For service, the back of our laser cutter has an opening 1,500 mm wide and 430 mm high in a flat steel skin. It needs a cover that comes off only with a tool and that one person can handle.

From the opening's centre, the skin has ten M4 threads: at x = 0, ±360 and ±720, each at y = 227 and -227. Screws go in from outside.

The extraction fan draws on the cabinet, so allow 100 Pa of suction on the cover. It should close the opening well enough that most air still enters at the front. Sockets and hose connections on the same skin keep the cover within x = ±800 and y = ±255.

Indoors, with dust and fumes on the inner side. We make 300 a year.

A flat sheet screwed over the opening is enough. I choose DC01, 1.2 mm thick, laser-cut and powder-coated. At 1,548 x 478 mm it weighs about 7 kg, which one person can hold while starting the screws.

The sheet laps the opening by 24 mm all round. The given threads lie 12 mm outside the opening's edge, so they fall in the middle of this lap, with 12 mm of sheet beyond them.

Ten 5 mm holes take the M4 screws, with half a millimetre of clearance all round for so long a panel.

Suction presses the panel's edges onto the skin, which helps it to seal. Treated as a strip between the two rows of screws, 454 mm apart, it bows less than 2 mm at 100 Pa, so it needs no folds or ribs. The corners are rounded to 5 mm for handling.

CAD program (CadQuery, mm):

```python
"""Rear panel. Its origin is the opening's centre on the skin's outer face; the brief's y runs along Z here, and +Y points out of the cabinet."""

import cadquery as cq

LINING = 1.2  # sheet thickness
REAR_OPENING = (1500, 430)
REAR_LAP = 24
REAR_SCREWS = [(x, side * (REAR_OPENING[1] + REAR_LAP) / 2) for x in range(-720, 721, 360) for side in (-1, 1)]


def make_rear_panel():
    return (
        cq.Workplane("XZ")
        .rect(REAR_OPENING[0] + 2 * REAR_LAP, REAR_OPENING[1] + 2 * REAR_LAP)
        .extrude(-LINING)
        .edges("|Y")
        .fillet(5)
        .pushPoints(REAR_SCREWS)
        .circle(5 / 2)
        .cutThruAll()
    )


result = make_rear_panel()
```
